A hose ends on a gripper and must be anchored to its frame. Design the seat for the hose clamp, on the flat top of a 30 mm square steel tube.

The clamp is bought. It stands on two round feet, 20 mm across, 12 mm thick and 92 mm apart, each with a hole for an M6 screw. The hose runs 72 mm above the undersides of the feet, at right angles to the line between them. It crosses the tube's middle, 15° off the tube's own direction, so the feet stand clear on both sides of the tube.

The hose may tug with 100 N any way. Fitters open the clamp from above whenever a hose is changed. The place gets wet. We need 500 a year.

The feet stand wider apart than the tube, so a small cross plate carries them. It is 112 × 30 × 8 mm, laser cut from S235 and welded across the tube at the hose's 15°. Its length is 92 + 20 mm, so each foot is fully supported.

Two M6 threads go through it, 92 mm apart. With threads in the plate, a fitter needs one key from above and no nut below. The 8 mm thickness gives them 1.3 times the screw's diameter, and a 20 mm screw ends flush below.

A sideways tug lifts one foot with 100 × 72 / 92 = 78 N. At the tube's edge, 30 mm away, that gives 78 × 30 / 320 = 7 MPa, so the thread sets the thickness and not the bending. Corners are rounded to 6 mm, and the tab is painted with the frame.

The part in CadQuery (millimetres):

```python
"""Clamp tab."""

import cadquery as cq

CLAMP_SCREW = 46
CLAMP_TAB = (30, 112, 8)

result = (
    cq.Workplane("XY")
    .box(*CLAMP_TAB, centered=(True, True, False))
    .edges("|Z")
    .fillet(6)
    .cut(
        cq.Workplane("XY")
        .pushPoints([(0, -CLAMP_SCREW), (0, CLAMP_SCREW)])
        .circle(6 / 2)
        .extrude(CLAMP_TAB[2])
    )
)
```
